- The upright part of a bridge by which a vibrating screen hangs from a single crane hook, through a shackle.
- Datum: the middle of the top face of the bridge's base plate; x along the bridge, z up.
- Base plate: steel, 526 x 64 x 6 mm, flat. This part is welded along its middle line. M8 bolts at x ±248, 17 mm to either side of that line, hold the plate down to the machine.
- Load: 1,800 N upward at x 0, in the lifting case. The machine hangs about 16° out of level, so the pull also leans across this part.
- Between lifts it stays on the machine, shaken at 24 Hz and splashed with water.
- Supply 60 a year.

This is a beam held down at both ends and pulled up in the middle, so its height follows the bending moment: 26 mm at the ends, rising to 56 mm at a crown rounded to 200 mm.

It is laser cut from 6 mm S235, eye included, and welded to the base plate. The two work together as a T.

The weakest section runs through the 18 mm eye, centred 36 mm up. With the base plate it still has about 184,000 mm⁴. The moment is 900 x 248 = 223,000 N mm, and the top edge lies 49 mm from the neutral axis: 223,000 x 49 / 184,000 = 59 N/mm², a quarter of yield. The lean adds 1,800 x sin 16° x 36 = 17,900 N mm across the web's root; over 90 mm of length, or 540 mm³, that is 33 N/mm².

The web is 472 mm long and stops 12 mm short of the bolts' line, so only a short end of the base plate has to bend by itself.

CAD program (build123d, mm):

```python
"""Bridge web."""

import math
from build123d import *

def sin(degrees):
    return math.sin(math.radians(degrees))


def tan(degrees):
    return math.tan(math.radians(degrees))


PLATE = 6
BRIDGE_CORNER = 12
WEB_LENGTH, WEB_END, WEB_PEAK, WEB_CROWN, EYE_D, EYE_Z = 472, 26, 58, 200, 18, 36


def outline(plane, corners):
    """A face on the plane through corners (u, v), or (u, v, radius) where they are rounded."""
    points = [Vector(c[0], c[1]) for c in corners]
    turns = []
    for k, (here, corner) in enumerate(zip(points, corners)):
        if len(corner) == 2:
            turns.append([here])
            continue
        back, on = ((points[j % len(points)] - here).normalized() for j in (k - 1, k + 1))
        half, radius = back.get_angle(on) / 2, corner[2]
        crown = here + (back + on).normalized() * (radius / sin(half) - radius)
        turns.append([here + back * (radius / tan(half)), crown, here + on * (radius / tan(half))])
    rim = []
    for turn, following in zip(turns, turns[1:] + turns[:1]):
        if len(turn) == 3:
            rim.append(Edge.make_three_point_arc(*turn))
        rim.append(Edge.make_line(turn[-1], following[0]))
    shape = Face(Wire(rim))
    return plane * (shape if shape.normal_at().Z > 0 else -shape)


half = WEB_LENGTH / 2
corners = [(-half, 0), (half, 0), (half, WEB_END, BRIDGE_CORNER), (0, WEB_PEAK, WEB_CROWN), (-half, WEB_END, BRIDGE_CORNER)]
with BuildPart() as web:
    extrude(outline(Plane.XZ, corners), PLATE / 2, both=True)
    with Locations(Pos(0, 0, EYE_Z) * Rot(90, 0, 0)):
        Hole(EYE_D / 2)

result = web.part
```
